A light tool platform is bolted to the front deck of a crawler and needs a raised seat, its top 30 mm above the deck. Taking the seat's centre as datum, M12 bolts come at 116 mm to either side, and at 32 mm to either side and 22 mm forward. The deck below offers two lengthwise rails, from 160 to 220 mm off the centre. A cross tube runs between them from 65 mm to 5 mm behind the datum, and a 60 mm wide tube runs forward from it along the middle. One bolt may carry 1 kN. The nuts must fit beneath, and mud must not collect there; one is needed per machine, 100 a year.

An upside-down channel gives the height and the nut space in one piece. It is laser-cut with its holes from 5 mm S235 and folded twice on the brake, 388 mm long, 102 mm wide and 30 mm high.

The length brings both ends 34 mm onto the rails. The width places the rear leg on the cross tube all the way between the rails, where it can be welded, while the front leg rests on the rails and on the middle tube.

Under the top there are 25 mm clear, enough for an M12 nut and washer with a short bolt. With 1 kN midway between the legs, 92 mm apart, a 100 mm strip of the top, less the bolt's hole, bears about 64 MPa. The holes are 13.5 mm, for some play against the platform. The ends stay open so that mud can be washed out.

The part in CadQuery (millimetres):

```python
"""Platform channel."""

import cadquery as cq

FIXING_D = 13.5  # clearance holes for the tool platform's M12 bolts
SHEET, SHEET_R, RISE = 5, 5, 30  # thickness, inside bend radius, height
PLATFORM_L = 388
PLATFORM_W = 102
PLATFORM_HOLES = [(-116, 0), (116, 0), (-32, 22), (32, 22)]


def channel_block(length, w, h, r):
    """A block standing on z = -RISE, its upper long edges rounded."""
    return (
        cq.Workplane("XY", origin=(0, 0, -RISE))
        .box(length, w, h, centered=(True, True, False))
        .edges("|X and >Z")
        .fillet(r)
    )


length = PLATFORM_L
width = PLATFORM_W
holes = PLATFORM_HOLES

# A channel that opens downward, its back on z = 0
outside = channel_block(length, width, RISE, SHEET_R + SHEET)
inside = channel_block(length, width - 2 * SHEET, RISE - SHEET, SHEET_R)

result = (
    outside.cut(inside)
    .faces(">Z")
    .workplane(origin=(0, 0, 0))
    .pushPoints(holes)
    .hole(FIXING_D)
)
```
